- The outer wall of a drum full of magnets. It keeps water and 70 % ethanol out.
- Datum: upper face of the base plate's rim, z = 0, on the drum's axis.
- Base: a spigot 232.7 across and 4 high. This joint is never opened again and must be watertight.
- Top plate: a spigot 232.7 across from z = 158 to 168, where its rim begins. Its O-ring, 3 mm cord in a groove with a 228.2 floor, is centred at z = 163 and should be squeezed by a fifth.
- Both rims are 240 across.
- The top plate must never rest on this part, because posts inside set its height.
- The parts inside reach 196 across.
- Load: only its own weight, and knocks.
- 4 to 40 °C. 300 a year.

An O-ring needs a round, seamless seat, which rolled sheet would not give. So I start from extruded 6063 tube and turn it. The outside is 238 mm, 1 mm inside the rims, and the bore is 230 mm, so the wall is 4 mm.

Each end has a seat 233 mm across and 11 mm deep. On the top plate's groove that leaves 2.4 mm for the 3 mm cord, the fifth of squeeze asked for. At the base it leaves 0.15 mm a side for epoxy, which holds and seals the joint. The height is 167.8 mm, which keeps 0.2 mm free under the top rim.

The edges of both seats have a ramp 0.8 mm wide and 2.4 mm long, to lead the O-ring in. The ring in its groove is 234.2 mm across and the top plate can sit 0.15 mm off centre, so the ramp's mouth must be at least 234.5 mm across. It is 234.6 mm, and the ramp still ends above the groove. A ramp 0.5 mm wide would open to only 234 mm, and its edge could cut the ring. Both ends are alike, so the sleeve fits either way up; at the base, epoxy fills the ramp, and the spigot above it still centres the sleeve. Powder coat finishes the outside, with the seats masked.

The part in CadQuery (millimetres):

```python
"""Sleeve."""

import cadquery as cq

DRUM_H = 184
RIM_T = 8
TOP_SPIGOT = 10
SLEEVE_GAP = 0.2  # under the top plate, so that the screws clamp the posts; an O-ring shuts it
SLEEVE_D, SLEEVE_H = 238, DRUM_H - 2 * RIM_T - SLEEVE_GAP
SLEEVE_BORE, SEAT_D, SEAT_H = 230, 233, TOP_SPIGOT + 1
RAMP_W, RAMP_H = 0.8, 2.4  # opens wider than the O-ring, which is 234.2 across in its groove

sleeve = (
    cq.Workplane("XZ")
    .polyline([
        (SLEEVE_D / 2, 0),
        (SLEEVE_D / 2, SLEEVE_H),
        (SEAT_D / 2 + RAMP_W, SLEEVE_H),
        (SEAT_D / 2, SLEEVE_H - RAMP_H),
        (SEAT_D / 2, SLEEVE_H - SEAT_H),
        (SLEEVE_BORE / 2, SLEEVE_H - SEAT_H),
        (SLEEVE_BORE / 2, SEAT_H),
        (SEAT_D / 2, SEAT_H),
        (SEAT_D / 2, RAMP_H),
        (SEAT_D / 2 + RAMP_W, 0),
    ])
    .close()
    .revolve(360, (0, 0), (0, 1))
)

result = sleeve
```
